- Needed: 50,000 a year, for the fast end of a servo's gear train.
- Datum: the wheel's axis, z = 0 at its underside.
- Driver: a brass pinion of 7 teeth, module 0.3, 20 degrees, shifted out by 0.55, at 4.85 mm centres. It gives 4.7 mN m and reaches 35,000 rpm. Ratio 26 to 7.
- Driven: a hardened pinion whose end has eight tooth stubs, 2.53 across. The wheel must turn it with 17.5 mN m.
- Room: a fixed flange 0.02 below, another gear at z = 0.7, and a shaft 4.2 across standing 6.15 from the axis.
- Greased, inside a sealed case.

The load is small: 17.5 mN m at a radius of 3.8 is under 5 N at the teeth. Hardening is therefore not needed, and leaving the wheel soft solves the joint as well. The bore is a plain 2.5, and the pinion's hard stubs, 0.03 larger, sink into it like a knurl. No keyways have to be broached.

303 stainless cuts freely, so the blank is turned from bar and its 26 teeth hobbed. They are shifted in by 0.86 to suit the 4.85 centres, which gives 7.83 over the tips and 0.13 of air to the neighbouring shaft.

At 0.6 thick, the wheel leaves 0.1 under the gear above. It is a flat disc with no hub, since the stubs hold it over its full thickness.

The part in FreeCAD (millimetres):

```python
"""First wheel."""

import math
import FreeCAD as App
import Part
from FreeCAD import Vector

MODULE = 0.3
STAGE_1 = (7, 26, 4.85, 0.08, 0.05)
PRESSURE_ANGLE, SHIFT, BACKLASH = 20, 0.55, 0.015  # pinions are shifted out; the wheels take the backlash


def centres(stage):
    return stage[2]


def wheel_shift(stage):
    """A wheel is shifted in until it meshes at the stage's centres."""
    teeth, alpha = stage[0] + stage[1], math.radians(PRESSURE_ANGLE)
    working = math.acos(MODULE * teeth * math.cos(alpha) / (2 * centres(stage)))
    return round(teeth * (math.tan(working) - working - math.tan(alpha) + alpha) / (2 * math.tan(alpha)) - SHIFT, 2)


def wheel_d(stage):
    return MODULE * (stage[1] + 2 + 2 * wheel_shift(stage)) - stage[4]


WHEEL_1_T = 0.6
WHEEL_1_BORE = 2.5


def polar(r, degrees):
    return Vector(r * math.cos(math.radians(degrees)), r * math.sin(math.radians(degrees)), 0)


def spline(points):
    curve = Part.BSplineCurve()
    curve.interpolate(points)
    return curve.toShape()


def involute_outline(teeth, shift, tip_d, thinner=0.0):
    """Involute teeth with the first on +X, thinner by so much on the pitch circle."""
    alpha, pitch_r = math.radians(PRESSURE_ANGLE), MODULE * teeth / 2
    base_r, tip_r, root_r = pitch_r * math.cos(alpha), tip_d / 2, pitch_r - MODULE * (1.25 - shift)
    half = (MODULE * (math.pi / 2 + 2 * shift * math.tan(alpha)) - thinner) / (2 * pitch_r) + math.tan(alpha) - alpha
    rolls = [math.sqrt(max((r / base_r) ** 2 - 1, 0)) for r in (root_r, tip_r)]
    steps = [rolls[0] + (rolls[1] - rolls[0]) * math.sqrt(k / 4) for k in range(5)]
    flank = [(base_r * math.hypot(1, t), math.degrees(half - t + math.atan(t))) for t in steps]
    foot, pitch, edges = flank[0][1], 360 / teeth, []
    for at in (k * pitch for k in range(teeth)):
        rising = [polar(r, at - a) for r, a in flank]
        falling = [polar(r, at + a) for r, a in reversed(flank)]
        roots = [polar(root_r, at + a) for a in (-foot, foot, pitch / 2, pitch - foot)]
        if root_r < base_r:
            edges.append(Part.makeLine(roots[0], rising[0]))
        edges += [spline(rising), Part.Arc(rising[-1], polar(tip_r, at), falling[0]).toShape(), spline(falling)]
        if root_r < base_r:
            edges.append(Part.makeLine(falling[-1], roots[1]))
        edges.append(Part.Arc(*roots[1:]).toShape())
    return Part.Face(Part.Wire(edges))


def wheel_outline(stage):
    return involute_outline(stage[1], wheel_shift(stage), wheel_d(stage), BACKLASH)


wheel = wheel_outline(STAGE_1).extrude(Vector(0, 0, WHEEL_1_T))
bore = Part.makeCylinder(WHEEL_1_BORE / 2, WHEEL_1_T + 2, Vector(0, 0, -1))

result = wheel.cut(bore)
Part.show(result)
```
